- 100 a year, one for each robot hull.
- It gives a removable sheet-metal lid a flat face to press on a sponge gasket, and takes the lid's screws.
- Datum: the lid's centre. The lid's skirts are 1.9 mm aluminium, and their inner faces lie at x ±386.1 and y ±298.1. Its outside corners are cut by 70 mm.
- The gasket is a band that runs from 2 to 22 mm inside the lid's 776 × 600 mm outline. Spacer rings of 10 mm at the screws hold it at 2 mm.
- Ten M5 screws come from below, at (±270, ±289.5), (0, ±289.5) and (±377.5, ±200). Their upper ends can't be reached once the lid is on.
- The lid's cables pass down through the middle, and the nuts and screws under its top are reached from below, so the middle must stay open.
- Rain outside, -20 to +40 °C.

A sponge gasket seals only if its counterface is flat all round. Flanges folded on the skirts would meet at eight corners, each with a gap or a weld in the sealing face. One ring cut from flat sheet has no joint at all.

It is laser cut from 3.04 mm aluminium 5052, 772 × 596 mm outside, which leaves 0.1 mm to the skirts. It is 20 mm wide, the same as the gasket band, and its inner corners are rounded to 10 mm. A strip this thin would bow between screws up to 400 mm apart, so it is stitch-welded to the skirts, whose height stiffens it. During welding it is clamped to a flat table. Between the stitches the seam to the skirts stays open, and rain could pass up through it into the lid, outside the gasket. So sealant fills the seam all round after welding.

Ten 6.4 mm holes take self-clinching M5 nuts on the upper side. They are pressed in before welding, and the screws are then driven from below alone.

The part in CadQuery (millimetres):

```python
"""Lid frame. The lid's sealing face, one flat ring inside the skirts. It is clamped to the table while they are stitched to it"""

import math
import cadquery as cq

THIN = 1.9
THICK = 3.04
CLINCH = {4: (5.4, 7.9, 2), 5: (6.4, 8.7, 2), 6: (8.7, 11, 4)}  # self-clinching nuts: shank, body, height
LID_X, LID_Y, LID_CUT = 388, 300, 70
LID_LAND = 22
SIGNS = (-1, 1)
LID_SCREW_IN, LID_SIDE_SCREWS, LID_END_SCREWS = 10.5, (-270, 0, 270), (-200, 200)  # from below
LID_SCREWS = [(x, s * (LID_Y - LID_SCREW_IN)) for s in SIGNS for x in LID_SIDE_SCREWS] + [(s * (LID_X - LID_SCREW_IN), y) for y in LID_END_SCREWS for s in SIGNS]


def octagon(x, y, cut, out=0):
    """Half sizes and cut corners, grown by out all round."""
    x, y, cut = x + out, y + out, cut + out * (2 - math.sqrt(2))
    return [(x, cut - y), (x, y - cut), (x - cut, y), (cut - x, y), (-x, y - cut), (-x, cut - y), (cut - x, -y), (x - cut, -y)]


opening = (
    cq.Workplane("XY")
    .polyline(octagon(LID_X, LID_Y, LID_CUT, -LID_LAND))
    .close()
    .extrude(THICK)
    .edges("|Z")
    .fillet(10)
)

result = (
    cq.Workplane("XY")
    .polyline(octagon(LID_X, LID_Y, LID_CUT, -THIN - 0.1))
    .close()
    .extrude(THICK)
    .cut(opening)
    .faces(">Z")
    .workplane(origin=(0, 0, THICK))
    .pushPoints(LID_SCREWS)
    .hole(CLINCH[5][0])
)
```
